- Presses a rubber strip down onto the edge of a printing mesh, which is then pulled backward.
- The strip is 254 mm long, 27 mm wide at its base and 9.5 mm thick. It is bonded into this part and must be held from the sides.
- Opposite lies an equal strip standing 2 mm out of its metal holder. Locked, the two strips close about 0.7 mm beyond first contact; metal must never meet metal.
- This part hangs on one M10 spindle at its centre, locked by a nut above.
- Loads: 1,200 N of squeeze spread along the strip, 500 N forward, and up to 780 N upward at the front edge, where the mesh leaves.
- Adjacent clamps stand at 300 mm spacing.
- Volume: 1,500 a year.

With a single central spindle, the ends must not bend away from the mesh. A channel section has the stiffness and holds the strip. It is aluminium 6061-T6, extruded, sawn to 254 mm, drilled and tapped, then powder-coated black.

The section is 35 mm wide and 18 mm high, with a 10.5 mm floor and 4 mm side walls, about 7,800 mm⁴. Under squeeze and lift together, 1,980 N spread along it, each 127 mm arm bends 0.47 mm at its end, less than the 0.7 mm by which the strips are squeezed.

The channel is 7.5 mm deep, so the strip stands 2 mm out. Locked, the metal edges stay 2 + 2 − 0.7 = 3.3 mm apart.

The floor gives the M10 thread one diameter of length without a separate nut inside. The outer lips have a 1.5 mm radius, so the mesh does not leave over a sharp edge.

CAD program (OpenSCAD, mm):

```openscad
// Upper jaw, drawn upside down: in use the channel opens downward and the spindle enters from above.

$fn = 96;

JAW_L = 254;
JAW_W = 35;
JAW_H = 18;
JAW_WALL = 4;
JAW_FLOOR = 10.5;
JAW_R = 0.5;
JAW_LIP_R = 1.5; // where the mesh leaves
STRIP_W = JAW_W - 2 * JAW_WALL;
SPINDLE_D = 10;
eps = 0.01;

// The wall at +x, with rounded corners.
module wall_profile() {
    hull() {
        translate([JAW_W / 2 - JAW_R, JAW_R]) circle(r = JAW_R);
        translate([STRIP_W / 2 + JAW_R, JAW_R]) circle(r = JAW_R);
        translate([STRIP_W / 2 + JAW_R, JAW_H - JAW_R]) circle(r = JAW_R);
        translate([JAW_W / 2 - JAW_LIP_R, JAW_H - JAW_LIP_R]) circle(r = JAW_LIP_R);
    }
}

// The channel's section, with fillets between floor and walls.
module jaw_profile() {
    offset(r = -JAW_R) offset(delta = JAW_R) {
        translate([-(STRIP_W + JAW_WALL) / 2, 0])
            square([STRIP_W + JAW_WALL, JAW_FLOOR]);
        wall_profile();
        mirror([1, 0]) wall_profile();
    }
}

// A channel along y, its back on z = 0.
module jaw_bar() {
    rotate([90, 0, 0])
        linear_extrude(height = JAW_L, center = true)
            jaw_profile();
}

module jaw() {
    difference() {
        jaw_bar();
        translate([0, 0, -eps])
            cylinder(d = SPINDLE_D, h = JAW_FLOOR + 2 * eps);
    }
}

jaw();
```
